A packing-line idler roller needs an elastic tread over its stainless tube core. The tread supports the belt or film and must stay fixed to the core. Measure from one end face of the core, z = 0.

- Core: 43 mm outside diameter, z = 0 to 170. It can be heated to 100 °C.
- Open 32 mm bearing seats, 10 mm deep in both core ends, are free to locate on during making.
- Belt line: tread diameter 55 mm ±0.2, with run-out to the seats no more than 0.2 mm.
- Belt: 150 mm wide, centred at z = 85, wandering 8 mm either way. Keep it on plain tread.
- Nothing may pass the core's end faces.
- Load 1,000 N over the belt's width, 200 N side thrust, up to 1.5 m/s both ways.
- No marks on white board or pale film; wiped with mild soap, 5 to 40 °C.
- 2,000 a year, with moulds and fixtures under €6,000.

A slipped-on sleeve could creep as the belt rolls over it, so I cast the cover onto the core and bond it there. Polyurethane of 90 Shore A, without carbon black, gives a firm tread that should leave no dark marks. It pours into simple open tube moulds, which suits the tooling limit better than a closed injection mould.

The 43 mm core and 55 mm belt line leave an even 6 mm wall. The bond covers π × 43 × 170 = 23,000 mm², so the side thrust shears it at only 0.009 MPa.

I pour it oversize and turn it on a mandrel held in both bearing seats, which makes the tread true to the axis on which it will run. The ends are trimmed flush with the core, supporting the cover over its full length. A 0.5 mm chamfer eases each outer edge and leaves plain tread from z = 0.5 to 169.5; the belt needs z = 2 to 168. Heat build-up at full speed remains to be tested.

CAD program (OpenSCAD, mm):

```openscad
// Cover. Polyurethane of 90 Shore A, cast on the blasted and primed core and trimmed flush with it.

$fn = 96;

ROLLER_D = 55;
LENGTH = 170;
COVER_CHAMFER = 0.5;
CORE_D = 43;

module cover() {
    rotate_extrude()
        polygon([
            [CORE_D / 2, 0],
            [ROLLER_D / 2 - COVER_CHAMFER, 0],
            [ROLLER_D / 2, COVER_CHAMFER],
            [ROLLER_D / 2, LENGTH - COVER_CHAMFER],
            [ROLLER_D / 2 - COVER_CHAMFER, LENGTH],
            [CORE_D / 2, LENGTH]
        ]);
}

cover();
```
